Two of these walls close the front and rear of a square bay in a desk model's stand. Measure from the middle of the lower edge.

- It stands on a base with slots 2.72 × 11.92 mm, 2.8 mm deep, centred at x = ±56.
- It crosses two side walls at x = ±32.6. These are 2.8 mm thick and 19 mm high, already in place, and each has a 2.72 mm slot open from the top down to 9.5 mm.
- A 68 mm wide deck, 2.8 mm thick, rests on it at 19 mm. The deck has an opening 21.92 mm long over the wall's middle.
- The base ends at x = ±79.
- Pressed together by hand with up to 50 N, without glue, and fitted from above.
- Dry rooms; 40,000 a year.

The side walls are already standing with slots open at the top, so this wall needs the matching half: slots open at the bottom, 9.5 mm deep and 2.72 mm wide. It drops over them and locks the bay square. Laser-cut 2.8 mm plywood fits all the slots.

Two 12 mm tabs at ±56 go into the base. They are 0.08 mm wider than their slots and have 0.5 mm lead-ins, so they start easily and then grip. A plain 22 mm tab on top holds the deck with the same 0.08 mm of grip.

The wall is 150 mm long, which leaves 4 mm to the base's edge at each end. Its top is flat for 78 mm, enough to carry the whole width of the deck. Beyond that both ends fall at 15 degrees to tips rounded to R4.

The model, in CadQuery:

```python
"""Cross wall."""

import math
import cadquery as cq

PLY = 2.8  # poplar sheet of a nominal 3, as sanded
SHEET = PLY  # as measured, in classes of 0.05: the slots' width and the foot tabs' length follow it, and no other fit does
GRIP = 0.08
SLOT = SHEET - GRIP
TAB_LEAD_IN = 0.5  # on the foot tabs
HOUSE = 68  # over the walls
WALL_AT = (HOUSE - PLY) / 2
WALL_LENGTH, WALL_HEIGHT = 150, 19
FIN_START, FIN_SLOPE, FIN_TIP_R = 39, 15, 4
FOOT_TAB = 12
CROSS_TAB_AT = 56
DECK_TAB = 22


def both_sides(half):
    return half + [(-x, y) for x, y in reversed(half)]


def tab(width, way, sheets=1):
    """The corners of a tab through so many sheets, up (1) or down (-1) from its root, with a lead-in."""
    length = sheets * SHEET
    return both_sides([(way * width / 2, 0), (way * width / 2, way * (length - TAB_LEAD_IN)), (way * (width / 2 - TAB_LEAD_IN), way * length)])


def wall_blank(tab_at):
    """All four walls: a flat top between two fins, and two tabs for the base."""
    end = WALL_LENGTH / 2
    tip = WALL_HEIGHT - (end - FIN_START) * math.tan(math.radians(FIN_SLOPE))
    blank = (
        cq.Workplane("XY")
        .polyline(both_sides([(end, 0), (end, tip), (FIN_START, WALL_HEIGHT)]))
        .close()
        .extrude(PLY)
        .edges("|Z")
        .edges(">>Y[1]")
        .fillet(FIN_TIP_R)
    )
    foot_tab = cq.Workplane("XY").polyline(tab(FOOT_TAB, -1)).close().extrude(PLY)
    return blank.union(foot_tab.translate((-tab_at, 0, 0))).union(foot_tab.translate((tab_at, 0, 0)))


deck_tab = cq.Workplane("XY", origin=(0, WALL_HEIGHT, 0)).box(DECK_TAB, PLY, PLY, centered=(True, False, False))
slots = (
    cq.Workplane("XY")
    .pushPoints([(-WALL_AT, 0), (WALL_AT, 0)])
    .rect(SLOT, WALL_HEIGHT)  # half lap, open at the bottom
    .extrude(PLY)
)

result = wall_blank(CROSS_TAB_AT).union(deck_tab).cut(slots)
```
